Between a gear motor and the yoke that moves a cryopump's displacers, this piece carries an 8.02 mm pin, 12.5 mm from the motor's axis, which sets the stroke. Measured from the yoke's face along that axis, the 12 mm motor shaft begins at 2 mm, has a flat 5 mm from its centre and meets a 15 mm shoulder at 19 mm, and the gearhead's face follows at 21 mm, all inside a 78 mm bore. The motor gives up to 6 N·m at 72 rpm in dry helium, always turning one way, and 300 pieces a year are needed.

The pin's distance decides how close the displacers come to the cylinder's ends, so the two bores matter most. I turn a plain disc from 42CrMo4 and ream both bores in one set-up, which keeps them parallel and 12.5 mm apart.

The disc is 18 mm thick. Standing against the shaft's shoulder, it leaves 1 mm to the yoke and 2 mm to the gearhead. The 8 mm bore grips the pin with 0.02 mm of interference.

At 44 mm across, 5.5 mm of steel remains outside the pin. Between the bores there is only 2.5 mm, which the throw and the two diameters fix; this is one reason for a strong steel.

An M6 thread comes in from the side opposite the pin, at half thickness. Its set screw bears on the shaft's flat, and there the disc has 16 mm of thread.

CAD program (build123d, mm):

```python
"""Crank, on the motor's axis: z = 0 is the disc's face toward the yoke, 1 mm from the yoke's own face, and z runs toward the motor."""

from math import cos, radians, sin
from build123d import *

THROW = 12.5
ROLLER = (8, 11.5, 19, 6)
CRANK_D = 44
CRANK_T = 18
SHAFT_D = 12


def polar(r, angle):
    return r * cos(radians(angle)), r * sin(radians(angle))


CENTRE = [(0, 0)]


def flank(r, angle, z):
    return Plane((*polar(r, angle), z), (0, 0, 1), (*polar(1, angle), 0))


def boss(d, z0, z1, at=CENTRE, mode=Mode.ADD):
    with Locations(*[(x, y, (z0 + z1) / 2) for x, y in at]):
        Cylinder(d / 2, abs(z1 - z0), mode=mode)


def bore(d, z0, z1, at=CENTRE):
    boss(d, z0, z1, at, Mode.SUBTRACT)


def hole(d, depth, face, at=CENTRE):
    with Locations(face), Locations(*at):
        Cylinder(d / 2, depth, align=(Align.CENTER, Align.CENTER, Align.MAX), mode=Mode.SUBTRACT)


with BuildPart() as part:
    boss(CRANK_D, 0, CRANK_T)
    bore(SHAFT_D, 0, CRANK_T)
    bore(ROLLER[0], 0, CRANK_T, [(-THROW, 0)])
    hole(6, CRANK_D / 2, flank(CRANK_D / 2, 0, CRANK_T / 2))

result = part.part
```
